- Bracket on the right side of a small camera, by which a fixed upright bar steadies it.
- Datum: camera axis and C-mount face; x right, y rear, z up.
- Camera side: flat at x 22, with M4 threads 5.5 mm deep at y ±14, z 18.5.
- Bar: 25.4 mm wide, its middle at y −6, inner face at x 40.5. An M6 × 25 screw comes through its slot toward the camera, anywhere from z 19 to 65. Bar and washer take up 8 mm of the screw, and a loose spacer fills the gap to the bracket.
- The camera is screwed onto its lens with the bracket already fitted, so the bracket turns past the bar.
- Load: 10 N by hand at the camera.
- Twenty a year.

Turning past the bar limits the thickness. The block is 40 mm wide to take both camera screws, so its outer corners sweep √((22 + t)² + 20²). With t = 12 mm that is 39.4 mm, and the bar stands at 40.5. Beyond 13.2 mm it would strike.

The M4 heads sink into 5 mm counterbores, so nothing stands out toward the bar. Under them 7 mm of metal remains, and M4 × 12 screws reach 5 mm into the camera's 5.5 mm threads.

The M6 thread sits at z 37.6, well above the M4 heads and at y −6, opposite the bar's middle. It goes through the full 12 mm. The screw fills about 10.5 mm of it and can't touch the camera.

Above the camera screws the block narrows to a tongue, 20 mm wide at its root and 18 mm at its top, since only the M6 thread is needed there. It is milled from 6061 and anodised black. The outline and all holes are cut from the outer face, in one set-up.

The part in OpenSCAD (millimetres):

```openscad
// Camera block. Its back lies on x = 0; y and z count from the camera's C-mount.

$fn = 96;
eps = 0.01;

CLEAR = 4.5;  // M4
COUNTERBORE = 7.8;  // diameter, M4
AXIS_Y = 11;  // y of the camera's axis in the whole machine; here only the bar's offset from it counts
BAR_Y = AXIS_Y - 6;
STEADY_Z = 37.6;
CAMERA_BLOCK_W = 40;  // its corners pass the bar by 1 as the camera is screwed on
CAMERA_BLOCK_T = 12;
CAMERA_BLOCK_Z = [10, 26.5, 48.5];
CAMERA_TONGUE = 18;
CAMERA_SCREWS = [[-14, 18.5], [14, 18.5]];
CAMERA_SEAT = 5;

low = CAMERA_BLOCK_Z[0];
step = CAMERA_BLOCK_Z[1];
high = CAMERA_BLOCK_Z[2];
y = BAR_Y - AXIS_Y;
half = CAMERA_TONGUE / 2;
wide = CAMERA_BLOCK_W / 2;
t = CAMERA_BLOCK_T;

// Each corner with its fillet radius, counterclockwise.
corners = [
    [[-wide, low], 2],
    [[wide, low], 2],
    [[wide, step], 0],
    [[y + half + 1, step], 3.2],
    [[y + half, high], 2],
    [[y - half, high], 2],
    [[y - half - 1, step], 3.2],
    [[-wide, step], 0]
];

function unit(v) = v / norm(v);

// The points of an arc of radius r that rounds corner p between its neighbours a and b.
function rounded(a, p, b, r, n = $fn / 4) =
    r == 0 ? [p] :
    let (
        u = unit(a - p),
        v = unit(b - p),
        h = acos(u * v) / 2,
        centre = p + unit(u + v) * r / sin(h),
        start = p + u * r / tan(h) - centre,
        turn = sign(u[1] * v[0] - u[0] * v[1]) * (180 - 2 * h)
    )
    [for (i = [0 : n])
        let (w = turn * i / n)
        centre + [start[0] * cos(w) - start[1] * sin(w),
                  start[0] * sin(w) + start[1] * cos(w)]];

module outline() {
    n = len(corners);
    polygon([
        for (k = [0 : n - 1])
            each rounded(corners[(k + n - 1) % n][0], corners[k][0],
                         corners[(k + 1) % n][0], corners[k][1])
    ]);
}

// A hole that goes in from the front face, x = t.
module bore(p, d, depth) {
    translate([t - depth, p[0], p[1]])
        rotate([0, 90, 0])
            cylinder(d = d, h = depth + eps);
}

difference() {
    rotate([90, 0, 90])
        linear_extrude(t)
            outline();

    for (p = CAMERA_SCREWS) {
        bore(p, CLEAR, t + eps);
        bore(p, COUNTERBORE, CAMERA_SEAT);
    }
    bore([y, STEADY_Z], 6, t + eps);
}
```
